Book covers lie on this flat table while a pen-like tool presses on them. Datum: middle of the machine, x right, y rear, in mm.

- It rests on two bars, 16 wide, centred on y = ±229, with M4 threads at x = -126 and 138. Its height must be adjustable from above near each corner.
- Two clamp bases hang beneath it from M4 threads at (-145, -53), (-145, -17), (157, -53) and (157, -17).
- The left clamp is held by two M5 screws, at (-163, -16) and (-202, -40) when fully out. It must also fit in steps of 30 towards +x, up to 180.
- Nothing may stand above the surface. Boards slide over it daily.
- The tool presses with 9 N anywhere; sag under it below 0.1.
- Room: x -156.5 to 168.5, y ±240.
- Mass below 3 kg. 100 a year.

The table spans 458 mm between its bars and must stay light, so I use aluminium plate. At 6 mm thick, 9 N in the middle bends it by 9 × 458³ / (48 × 69,000 × 5,832) = 0.045 mm. At a long edge it also twists, and gives about 0.09 mm. It weighs 2.5 kg. Steel of that thickness would weigh over 7 kg.

The outline, 324 by 474 mm, is laser-cut. Countersinking and tapping follow in a jig.

The M4 screws into the bars and clamp bases have countersunk heads. Those of the clamp bases lie 0.3 mm deeper still. Beside each of the four bar screws is a tapped M4 hole, 14 mm away: a set screw there pushes on the bar while its neighbour pulls, and that levels the corner.

Eleven tapped M5 holes repeat the left clamp's two screws every 30 mm, as far as they fall on the plate. Hard anodising takes the rubbing of the boards.

The part in CadQuery (millimetres):

```python
"""Bed."""

import cadquery as cq

LEFT, RIGHT = BOTH = (-1, 1)
BASE_Y = 237
SILL_W = 16
SILL_Y = BASE_Y - SILL_W / 2
BED_X = (-156, 168)
BED_T = 6
BED_SCREW_X, LEVEL_SCREW_X = (-126, 138), (-140, 152)
CLAMP_BASE_Y = (-62, -8)
TONGUE_SCREW_IN, TONGUE_SCREW_PITCH, TONGUE_SCREW_SINK = 11, 36, 0.3  # from the bed's edge, apart, and under its top
CLAMP_STEP = 30
CLAMP_STEPS = 6
GUIDE_X = {LEFT: -163}
GUIDE_Y = -16
GRIP_X = {LEFT: -202}
GRIP_Y = -40
M4, M4_CLEAR, M5 = 4, 4.5, 5
SUNK_HEAD = 2.24  # ISO 10642, times the thread

SILL_SCREWS = [(x, e * SILL_Y) for x in BED_SCREW_X for e in BOTH]
LEVEL_SCREWS = [(x, e * SILL_Y) for x in LEVEL_SCREW_X for e in BOTH]
TONGUE_SCREWS = [(edge - s * TONGUE_SCREW_IN, sum(CLAMP_BASE_Y) / 2 + e * TONGUE_SCREW_PITCH / 2)
                 for s, edge in zip(BOTH, BED_X) for e in BOTH]
LEFT_CLAMP_HOLES = [(x + k * CLAMP_STEP, y) for x, y in ((GUIDE_X[LEFT], GUIDE_Y), (GRIP_X[LEFT], GRIP_Y)) for k in range(CLAMP_STEPS + 1)]

bed = (
    cq.Workplane("XY", origin=(sum(BED_X) / 2, 0, 0))
    .box(BED_X[1] - BED_X[0], 2 * BASE_Y, BED_T, centered=(True, True, False))
    .edges("|Z").fillet(2)
    # sill
    .faces(">Z").workplane(origin=(0, 0, 0))
    .pushPoints(SILL_SCREWS).cskHole(M4_CLEAR, SUNK_HEAD * M4, 90)
    # left and right tongue
    .faces(">Z").workplane(origin=(0, 0, 0))
    .pushPoints(TONGUE_SCREWS).cskHole(M4_CLEAR, SUNK_HEAD * M4 + 2 * TONGUE_SCREW_SINK, 90)
    # clamp
    .faces(">Z").workplane(origin=(0, 0, 0))
    .pushPoints([p for p in LEFT_CLAMP_HOLES if p[0] > BED_X[0]]).hole(M5)
    # level
    .faces(">Z").workplane(origin=(0, 0, 0))
    .pushPoints(LEVEL_SCREWS).hole(M4)
)

result = bed
```
